On the white front of a sprayer, this piece sets off the mist control as a dark field that is seen from a distance and wiped clean. It lies on a flat moulded wall, 313 mm wide, which runs from 58.5 mm above the control's axis to 49 mm below it. The control is held by a nut 10 mm across flats on the wall, and the rim of its knob, 46 mm across, turns 1.5 mm off the wall; 1,000 are needed a year, and nothing loads the piece.

The knob's rim decides the thickness. It turns 1.5 mm off the wall, so a 1 mm sheet leaves 0.5 mm of air.

Black acrylic is coloured through and needs no paint that wiping could wear off. The laser cuts outline and hole in one go, and the sheet is bonded to the wall.

At 132 x 93 mm the field shows well round the 46 mm knob and stays on the flat of the wall, with 12 mm spare above and 2.5 below. The 3 mm corners leave no sharp points to lift. The 18 mm hole clears the nut, 11.5 mm across its corners, and the knob hides it.

The model, in FreeCAD:

```python
"""Knob panel."""

import FreeCAD as App
import Part
from FreeCAD import Vector

PANEL_W = 132
PANEL_H = 93
PANEL_T = 1

panel = Part.makeBox(PANEL_W, PANEL_H, PANEL_T, Vector(-PANEL_W / 2, -PANEL_H / 2, 0))
corners = [e for e in panel.Edges if abs(e.Vertexes[0].Z - e.Vertexes[-1].Z) > PANEL_T / 2]
panel = panel.makeFillet(3, corners)
panel = panel.cut(Part.makeCylinder(18 / 2, PANEL_T + 2, Vector(0, 0, -1)))

result = panel
Part.show(result)
```
